Two nested compression springs in an iron barrel help to hold up a robot's arm. This part closes the barrel's front, takes the springs' thrust and carries the rod's gland. Distances are from the barrel's front face, on its axis.

- Barrel: a flange 276 mm square with corners cut by 32; a pilot bore of 240 mm, 8 deep; eight M10 threads at (±121, ±88) and (±88, ±121).
- Outer spring: 224 mm outside, 174 inside; its end stands 6 mm inside the face.
- Inner spring: 150 mm outside, 118 inside; its end stands 18 mm inside.
- Both springs must stay centred. Together they push outward with up to 26 kN, at every stroke. Even with the rod right back and free they push with 10 kN, and are 127 mm short of their free length.
- Gland: a 68 mm body and a 144 mm flange, whose underside sits 10 mm outside the face; four M6 screws on an 84 mm circle.
- Workshop air, dust and splashes.
- Yearly need: 200.

All the neighbours are round and stepped, apart from the square flange. Cut from a solid block 276 x 276 x 55 mm, the part would start at 30 kg and end near 15. It is therefore sand cast in ductile iron, in a mould without cores, and machined from both sides.

The flange is 25 mm thick. Behind it come three turned steps: 239.8 mm for the barrel's pilot, 171 mm inside the outer spring and 115 mm inside the inner one. Each spring has 3 mm of play on its step and a flat shoulder to push on.

From the front, a 145 mm recess, 15 deep, takes the gland's flange, and a 68 mm bore 40 mm long guides its body.

The eight M10 screws share 26 kN, 3.3 kN each, or about 56 MPa. Their heads are sunk 11 mm, which leaves 14 mm of iron beneath them.

The cap is dangerous to take off. Its screws are 35 mm long and reach 21 mm into the barrel; when they run out of thread, the springs are still 106 mm short of their free length and push with about 8 kN, even with the rod right back and free. While the arm holds the rod right out, they push with about 24 kN at that point. A plain front would warn nobody of this, so a warning is cast into it above the gland, in letters 10 mm high and 1 mm deep: "SPRING LOAD", and below that "OPEN IN A PRESS". In two lines it stays 17 mm clear of the front's edge, the gland's recess and the screws' heads. The cap would fit the barrel any of four ways round, and goes on with the warning on top. The barrel must be closed in a press too, with at least 130 mm of stroke.

The model, in CadQuery:

```python
"""Balancer cap. x runs outward along the barrel's axis, and the barrel's front face is at x = 340."""

import math
import cadquery as cq

STOCK = 3  # on the machined faces of castings
DRAFT = 1.2
LEAD = 0.8  # lead-in of bores and spigots
PLAY = 0.04  # of a spigot or running fit, on the diameter
PILOT_PLAY = 0.2  # of the pilot in the barrel, on the diameter
METRIC = {6: (1, 6.6, 10, 11), 10: (1.5, 11, 16, 18)}  # pitch, clearance hole, head and counterbore


def polar(radius, angle):
    return radius * math.cos(math.radians(angle)), radius * math.sin(math.radians(angle))


def ring(circle, count, start=0):
    """Points evenly spaced on a circle of that diameter."""
    return [polar(circle / 2, start + 360 * k / count) for k in range(count)]


def corners(x, y):
    return [(x, y), (-x, y), (-x, -y), (x, -y)]


def moved(points, by):
    return [(x + by[0], y + by[1]) for x, y in points]


BARREL_FRONT = 340
CAP_FRONT = 365
CAP_SQUARE = 276
CAP_CHAMFER = 32
CAP_PILOT = (240, 6)
CAP_SCREWS, CAP_HEAD = (10, 35, corners(121, 88) + corners(88, 121)), CAP_FRONT - 11  # size, length and places of the screws
GLAND_D, GLAND_BODY, GLAND_SEAT = 144, 68, CAP_FRONT - 15
OUTER_PILOT, INNER_PILOT = (171, 12), (115, 12)  # diameter and length of the steps that centre the two springs
OUTER_SEAT = BARREL_FRONT - CAP_PILOT[1]
INNER_SEAT = OUTER_SEAT - OUTER_PILOT[1]
CAP_BACK = INNER_SEAT - INNER_PILOT[1]
GLAND_SCREWS = (6, 20, ring(84, 4, 45))
# The screws run out of thread long before the springs are free, so the front bears a cast warning: each line, and the height of its foot above the axis
WARNING, WARNING_DEPTH = [("SPRING LOAD", 110), ("OPEN IN A PRESS", 92)], 1
LETTER_PITCH, LETTER_GAP = 9, 2
LETTERS = {  # outlines 7 wide and 10 high, which need no font
    "A": [(0, 0), (2, 0), (2, 3), (5, 3), (5, 0), (7, 0), (7, 8), (5, 10), (2, 10), (0, 8)],
    "D": [(0, 0), (5, 0), (7, 2), (7, 8), (5, 10), (0, 10)],
    "E": [(0, 0), (7, 0), (7, 2), (2, 2), (2, 4), (6, 4), (6, 6), (2, 6), (2, 8), (7, 8), (7, 10), (0, 10)],
    "G": [(2, 0), (7, 0), (7, 6), (4, 6), (4, 4), (5, 4), (5, 2), (2, 2), (2, 8), (7, 8), (7, 10), (2, 10), (0, 8), (0, 2)],
    "I": [(2.5, 0), (4.5, 0), (4.5, 10), (2.5, 10)],
    "L": [(0, 0), (7, 0), (7, 2), (2, 2), (2, 10), (0, 10)],
    "N": [(0, 0), (2, 0), (2, 6), (5, 0), (7, 0), (7, 10), (5, 10), (5, 4), (2, 10), (0, 10)],
    "O": [(2, 0), (5, 0), (7, 2), (7, 8), (5, 10), (2, 10), (0, 8), (0, 2)],
    "P": [(0, 0), (2, 0), (2, 3), (5, 3), (7, 5), (7, 8), (5, 10), (0, 10)],
    "R": [(0, 0), (2, 0), (2, 3), (3, 3), (5, 0), (7, 0), (5, 3), (7, 5), (7, 8), (5, 10), (0, 10)],
    "S": [(0, 0), (5, 0), (7, 2), (7, 4), (5, 6), (2, 6), (2, 8), (7, 8), (7, 10), (2, 10), (0, 8), (0, 6), (2, 4), (5, 4), (5, 2), (0, 2)],
}
LETTER_EYES = {"A": 5, "P": 5, "R": 5, "D": 2, "O": 2}  # the foot of the island within a letter


def across(x):
    """A workplane across the axis, facing outward."""
    return cq.Workplane("YZ", origin=(x, 0, 0))


def cap_outline():
    """The corners of the square with cut corners."""
    a, b = CAP_SQUARE / 2, CAP_SQUARE / 2 - CAP_CHAMFER
    half = [(b, -a), (a, -b), (a, b), (b, a)]
    return half + [(-x, -y) for x, y in half]


def letter(character, at):
    """A letter of the warning, with its lower left corner at that point."""
    sketch = across(CAP_FRONT - WARNING_DEPTH).polyline(moved(LETTERS[character], at)).close()
    if character in LETTER_EYES:
        foot = LETTER_EYES[character]
        sketch = sketch.polyline(moved([(2, foot), (5, foot), (5, 8), (2, 8)], at)).close()
    return sketch.extrude(WARNING_DEPTH + 1)


# The drafted plate, with its back machined to the barrel's front
plate = across(BARREL_FRONT - STOCK).polyline(cap_outline()).close().extrude(CAP_FRONT - BARREL_FRONT + STOCK, taper=DRAFT)
plate = plate.cut(across(BARREL_FRONT - STOCK - 1).rect(CAP_SQUARE + 20, CAP_SQUARE + 20).extrude(STOCK + 1))

# The pilot and the two spring steps, each with a lead-in
profile = [(CAP_BACK, 0)]
for d, start, end in (
    (INNER_PILOT[0], CAP_BACK, INNER_SEAT),
    (OUTER_PILOT[0], INNER_SEAT, OUTER_SEAT),
    (CAP_PILOT[0] - PILOT_PLAY, OUTER_SEAT, BARREL_FRONT),
):
    profile += [(start, d / 2 - LEAD), (start + LEAD, d / 2), (end, d / 2)]
profile.append((BARREL_FRONT, 0))
spigots = cq.Workplane("XY").polyline(profile).close().revolve(360, (0, 0, 0), (1, 0, 0))

# The gland's seat and the bore for its body
seat_r, body_r = (GLAND_D + 1) / 2, (GLAND_BODY + PLAY) / 2
bores = (
    cq.Workplane("XY")
    .polyline([
        (CAP_BACK - 1, 0),
        (CAP_BACK - 1, body_r),
        (GLAND_SEAT - LEAD, body_r),
        (GLAND_SEAT, body_r + LEAD),
        (GLAND_SEAT, seat_r),
        (CAP_FRONT - LEAD, seat_r),
        (CAP_FRONT, seat_r + LEAD),
        (CAP_FRONT, 0),
    ])
    .close()
    .revolve(360, (0, 0, 0), (1, 0, 0))
)
cap = plate.union(spigots).cut(bores)

# Counterbored holes for the cap's screws
m, _, points = CAP_SCREWS
_, clear, _, sink = METRIC[m]
cap = cap.copyWorkplane(across(CAP_FRONT)).pushPoints(points).cboreHole(clear, sink, CAP_FRONT - CAP_HEAD)

# Tapped holes for the gland's screws, drilled three pitches deeper than the thread
m, _, points = GLAND_SCREWS
pitch, thread_depth = METRIC[m][0], 14
for d, depth in ((m, thread_depth), (m - pitch, thread_depth + 3 * pitch)):
    cap = cap.copyWorkplane(across(GLAND_SEAT)).pushPoints(points).hole(d, depth)

for text, foot in WARNING:
    start = (LETTER_GAP - LETTER_PITCH * len(text)) / 2
    for k, character in enumerate(text):
        if character != " ":
            cap = cap.cut(letter(character, (start + k * LETTER_PITCH, foot)))

result = cap
```
